- Joins a robot's upper arm tube to the round port of a joint housing, one at each end of the tube. 1,200 a year.
- Datum: the port's end face, z = 0, positive toward the tube.
- Port: spigot Ø104 outside, Ø88 inside, with a shoulder of Ø116 at z = −11.2 and a 103.5 × 1.5 O-ring at its root. Inside, 20 mm of depth is free; there the housing's floor cuts across one side of the bore. The end face can take M4 threads 10 deep, between sixteen radial M4 holes that cross the spigot's wall at z = −5.8, every 22.5° from 0°. A Ø4 dowel stands 4 mm out of it at radius 48, 33.75°.
- Tube: end turned to Ø81.8, bore 76.2, then a shoulder to Ø86 at z = 18.5. The turned end may reach into the port.
- Load: 200 N·m bending and 200 N·m twisting, reversing.
- The joint must come off the port with hand tools. Splashes; visible from all sides.

The hard part is holding the tube's bending in little length. A seat of only the 18.5 mm above the port would press the tube with 6 × 200,000 / (82 × 18.5²) = 43 MPa at its ends. So a sleeve of Ø87 reaches 19 mm into the port; the seat becomes 37.5 mm long, and the pressure 10 MPa.

The tube is bonded there, with 0.1 mm of adhesive all round. Six Ø4 pins back up the bond, pressed in through the sleeve, where the port's bore shuts them in.

Eight M4 screws hold the collar on the port, in Ø8 scallops on Ø97 that clear the tube. Bending adds about 1 kN to the worst one. Twisting needs 200 / (8 × 0.0485 × 0.15) = 3.4 kN of preload in each, at a friction of 0.15 that is still to be tested.

The outside flares in two arcs from Ø116 to Ø88.5. All of it is round but the scallops and holes, so it is turned from thick 6061 tube.

CAD program (CadQuery, mm):

```python
"""Collar."""

import math
import cadquery as cq

SCREW_CLEARANCE = 4.5
SOCKET_PLAY = 0.05  # a collar is drawn down by axial screws, so its socket only guides
DOWEL_PLAY = 0.1
DOWEL_GRIP = 0.02  # a seat is this much smaller than a dowel that nothing else keeps in
EDGE = 0.5  # lead-in chamfer
SEAM = 0.2  # between a sleeve and the shoulder that it covers
GLAND = 2.05
DRILL_POINT = 118


def around(count, start=0):
    return [start + 360 * k / count for k in range(count)]


DOWEL = 4
PORT_D = 116
SHOULDER = 70.3

# Spigot of every port, and the output flange that fits over it
SPIGOT_D = 104
SPIGOT_END = 81.5
SPIGOT_LENGTH = SPIGOT_END - SHOULDER
SPIGOT_DOWEL_R, SPIGOT_DOWEL_ANGLE = 48, 33.75
SPIGOT_DOWEL_LENGTH, SPIGOT_DOWEL_DEPTH = 10, 6
FLANGE_DOWEL_DEPTH = SPIGOT_DOWEL_LENGTH - SPIGOT_DOWEL_DEPTH + 0.5

COLLAR_END = 100 - SPIGOT_END  # z of a collar runs from the spigot's end face
COLLAR_NECK_D, COLLAR_FLARE_START, COLLAR_ROUND = 88.5, -9.5, 23
COLLAR_CIRCLE, SCALLOP_D = 97, 8
COLLAR_ANGLES = [a + side * 13 for a in around(4) for side in (-1, 1)]
COLLAR_FLOOR = 3.5
COLLAR_START = SEAM - SPIGOT_LENGTH
COLLAR_SOCKET_D = SPIGOT_D + SOCKET_PLAY
COLLAR_SLEEVE_D, COLLAR_SLEEVE = 87, 19  # reaches into the port, and doubles the length of the tube's seat
ARM_PIN = 4
ARM_PIN_ANGLES = around(6)
ARM_PIN_FROM_END = 4.5
ARM_TUBE_SEAT_D = 82


def circle_of(d, angles):
    """Places on a pitch circle."""
    return [(d / 2 * math.cos(math.radians(a)), d / 2 * math.sin(math.radians(a))) for a in angles]


def collar_flare():
    """Two tangent arcs from the collar's rim to its neck: start, meeting point and end as (r, z)."""
    drop, run = (PORT_D - COLLAR_NECK_D) / 2, COLLAR_END - COLLAR_FLARE_START
    turn = 2 * math.atan2(drop, run)
    middle = (PORT_D / 2 - COLLAR_ROUND * (1 - math.cos(turn)), COLLAR_FLARE_START + COLLAR_ROUND * math.sin(turn))
    return (PORT_D / 2, COLLAR_FLARE_START), middle, (COLLAR_NECK_D / 2, COLLAR_END)


rim, middle, neck = collar_flare()
bore_r, sleeve_r, socket_r = ARM_TUBE_SEAT_D / 2, COLLAR_SLEEVE_D / 2, COLLAR_SOCKET_D / 2
gland = GLAND - SEAM  # chamfer for the spigot's O-ring

collar = (
    cq.Workplane("XZ")
    .polyline([
        (bore_r + EDGE, COLLAR_END),
        (bore_r, COLLAR_END - EDGE),
        (bore_r, EDGE - COLLAR_SLEEVE),
        (bore_r + EDGE, -COLLAR_SLEEVE),
        (sleeve_r - EDGE, -COLLAR_SLEEVE),
        (sleeve_r, EDGE - COLLAR_SLEEVE),
        (sleeve_r, 0),
        (socket_r, 0),
        (socket_r, COLLAR_START + gland),
        (socket_r + gland, COLLAR_START),
        (rim[0] - 0.3, COLLAR_START),
        (rim[0], COLLAR_START + 0.3),
    ])
    .lineTo(*rim)
    .tangentArcPoint(middle, relative=False)
    .tangentArcPoint(neck, relative=False)
    .close()
    .revolve(360, (0, 0, 0), (0, 1, 0))
)

# Screw holes, with scallops for the heads
collar = (
    collar.copyWorkplane(cq.Workplane("XY", origin=(0, 0, COLLAR_END)))
    .pushPoints(circle_of(COLLAR_CIRCLE, COLLAR_ANGLES))
    .cboreHole(SCREW_CLEARANCE, SCALLOP_D, COLLAR_END - COLLAR_FLOOR)
)

# Blind dowel hole, with the drill's point
dowel_r = (DOWEL + DOWEL_PLAY) / 2
tip = FLANGE_DOWEL_DEPTH + dowel_r / math.tan(math.radians(DRILL_POINT / 2))
dowel_hole = (
    cq.Workplane("XZ")
    .polyline([(0, -1), (dowel_r, -1), (dowel_r, FLANGE_DOWEL_DEPTH), (0, tip)])
    .close()
    .revolve(360, (0, 0, 0), (0, 1, 0))
    .translate((SPIGOT_DOWEL_R, 0, 0))
    .rotate((0, 0, 0), (0, 0, 1), SPIGOT_DOWEL_ANGLE)
)
collar = collar.cut(dowel_hole)

# Radial pin holes through the sleeve
pin_hole = (
    cq.Workplane("YZ", origin=(bore_r - 1, 0, ARM_PIN_FROM_END - COLLAR_SLEEVE))
    .circle((ARM_PIN - DOWEL_GRIP) / 2)
    .extrude(sleeve_r - bore_r + 1)
)
for angle in ARM_PIN_ANGLES:
    collar = collar.cut(pin_hole.rotate((0, 0, 0), (0, 0, 1), angle))

result = collar
```
